- Closes the top of a table lamp's column, takes the screwed-in glass ball and carries the bulb's holder.
- Datum: centre of the top face, heights downward; x to the right, y to the rear.
- Column: 304 stainless tube, 101.6 mm outside, 98.6 mm bore, its end at 2 mm. The joint must vanish under a mirror polish.
- Ball's collar: brass, M80 × 2, 13 mm high, with a 77.5 × 1.5 mm plain pilot. Its lower end rests at 13.3 mm, on a felt ring 79.5 mm across, 2 mm thick and pressed to 1.7 mm.
- On the axis: an M10 × 1 hollow nipple, held by a nut and an 18 mm washer above and below.
- Earth: an M4 × 6 screw with tag at (−14, 20), and a grommet for a 6 mm hole at (16, 20).
- Loads: 140 N upward on the thread; 50 N sideways on the holder, 66 mm above the datum.
- 150 a year, for dry rooms.

The joint has to disappear, so the cup is the same 304 stainless as the tube and is welded and polished with it. It is turned from a slug, with spigot and thread in one chucking so that the ball stands true to the column.

A 2 mm rim lies on the tube's end, and a 98.2 mm spigot centres it with 0.2 mm a side. The cup's body is only 88 mm across, so the thread hangs clear of the tube, more than 10 mm inside the weld.

The bore is 15 mm deep, which puts the felt and collar at their heights. Its first 3 mm are plain, 80.5 mm across, and start the collar square. Eight millimetres of thread follow, then a 4 mm relief where the tool runs out. The 4 mm floor gives the earth screw over five turns of thread. Its holes are drilled in a jig: 10.5 mm for the nipple, M4 and 6 mm.

The model, in FreeCAD:

```python
"""Seat cup."""

import FreeCAD as App
import Part
from FreeCAD import Vector

COLUMN_D, COLUMN_EDGE = 101.6, 0.5
COLUMN_R = COLUMN_D / 2
SEAT_D = 80
CUP_D, CUP_DEPTH, FLOOR_T, RIM_T, SPIGOT_D, SPIGOT_L = 88, 15, 4, 2, 98.2, 2
RELIEF_D, RELIEF_L, MOUTH_L = 80.5, 4, 3
NIPPLE_HOLE, EARTH_AT, EARTH_HOLE_AT, EARTH_HOLE = 10.5, (-14, 20), (16, 20), 6
SCREW_D = 4


def cylinder_down(diameter, length, at=(0, 0)):
    return Part.makeCylinder(diameter / 2, length, Vector(at[0], at[1], -length))


rim = cylinder_down(COLUMN_D, RIM_T)
top_edges = [e for e in rim.Edges if e.CenterOfMass.z > -RIM_T / 4]
rim = rim.makeFillet(COLUMN_EDGE, top_edges)
spigot = cylinder_down(SPIGOT_D, RIM_T + SPIGOT_L)
body = cylinder_down(CUP_D, CUP_DEPTH + FLOOR_T)
relief = Part.makeCylinder(RELIEF_D / 2, RELIEF_L, Vector(0, 0, -CUP_DEPTH))

cup = rim.fuse(spigot).fuse(body).removeSplitter()
cup = cup.cut(cylinder_down(SEAT_D, CUP_DEPTH))
cup = cup.cut(cylinder_down(RELIEF_D, MOUTH_L))
cup = cup.cut(relief)

for diameter, at in (
    (NIPPLE_HOLE, (0, 0)),
    (SCREW_D, EARTH_AT),
    (EARTH_HOLE, EARTH_HOLE_AT),
):
    cup = cup.cut(cylinder_down(diameter, CUP_DEPTH + FLOOR_T, at))

result = cup.removeSplitter()
Part.show(result)
```
